Eight posts a robot, 400 a year, each hold a track roller beside the hull. Measure from the hull's outer face, outward.

The hull's wall is 8 mm thick with a 10.5 mm hole, and can be reached from inside. The roller turns on two 12 x 28 x 8 ball bearings, at 67 to 75 mm and 145 to 153 mm. A 70 mm sleeve stands between their inner rings, and a 4 mm collar outside the second. Then comes a 6 mm side plate, from 157 to 163 mm, with a 13 mm hole. The inner rings don't turn, and must be clamped together with the plate.

The worst load comes when a stair's edge presses the track against the lowest roller: a quarter of the laden robot, 1.23 kN, shared by both bearings. Mud and water reach the post.

The post is a beam between hull and side plate. With 613 N on each bearing and both ends taken as free to tilt, the bending moment at the first bearing is 26 N m. On a 12 mm section that is about 155 MPa, which would leave mild steel little margin for shocks, so the post is turned from 42CrMo4.

A 16 mm shank runs from the hull to 67 mm, where its shoulder stops the first inner ring without touching the outer one. From there a single 11.985 mm diameter takes both bearings, the sleeve and the collar, so all slide on from the end. It runs on to 175 mm, with an M12 thread from 160 mm: one nut outside the plate clamps the whole stack against the shoulder.

The inner end is an M10 stud, 22 mm long, for a locknut behind the 8 mm wall. A 6 mm cross hole, 40 mm out, takes a bar that holds the post while that nut is tightened.

CAD program (build123d, mm):

```python
"""Roller post."""

import math
from build123d import *

SUBTRACT = Mode.SUBTRACT
COARSE = {3: 0.5, 4: 0.7, 5: 0.8, 6: 1, 8: 1.25, 10: 1.5, 12: 1.75, 16: 2}
HULL_W = 470
HULL_X = HULL_W / 2
TRACK_X = 345
ROLLER_W = 86
G6 = -0.015
PLATE_X = 392
POST_L, POST_X = PLATE_X - HULL_X, TRACK_X - HULL_X
TOMMY_Z, TOMMY_D = 40, 6  # a cross hole, to hold each post by while its nut is tightened


def contour(points, plane=Plane.XY):
    """A closed outline; a third number rounds that corner."""
    with BuildSketch(plane) as sketch:
        Polygon(*(p[:2] for p in points), align=None)
        for radius in {p[2] for p in points if len(p) > 2}:
            spots = [p[:2] for p in points if p[2:] == (radius,)]
            fillet([v for v in sketch.vertices() if any(math.dist(tuple(v)[:2], p) < 1e-4 for p in spots)], radius)
    return sketch.sketch


def section(*points):
    """The half section of a turned piece, as (diameter, z); a third number chamfers that corner."""
    spots, out = [Vector(p[0] / 2, p[1]) for p in points], []
    for k, p in enumerate(points):
        near = (spots[k - 1], spots[(k + 1) % len(spots)])
        out += [spots[k] + (q - spots[k]).normalized() * p[2] for q in near] if len(p) > 2 else [spots[k]]
    return contour([(v.X, v.Y) for v in out], Plane.XZ)


def discs(spots, d, plane=Plane.XY):
    with BuildSketch(plane) as sketch:
        with Locations(*spots):
            Circle(d / 2)
    return sketch.sketch


def stud(d, length):
    """The threaded end of a post, which passes through the hull's side from z = 0."""
    return [(0, -length), (d, -length, COARSE[d] * 0.7), (d, 0)]


shoulder = POST_X - ROLLER_W / 2
with BuildPart() as post:
    revolve(section(*stud(10, 22), (16, 0, 0.5), (16, shoulder, 0.3), (12 + G6, shoulder), (12 + G6, POST_L + 18, 1.2), (0, POST_L + 18)), Axis.Z)
    extrude(discs([(0, TOMMY_Z)], TOMMY_D, Plane.YZ), 15, both=True, mode=SUBTRACT)

result = post.part
```
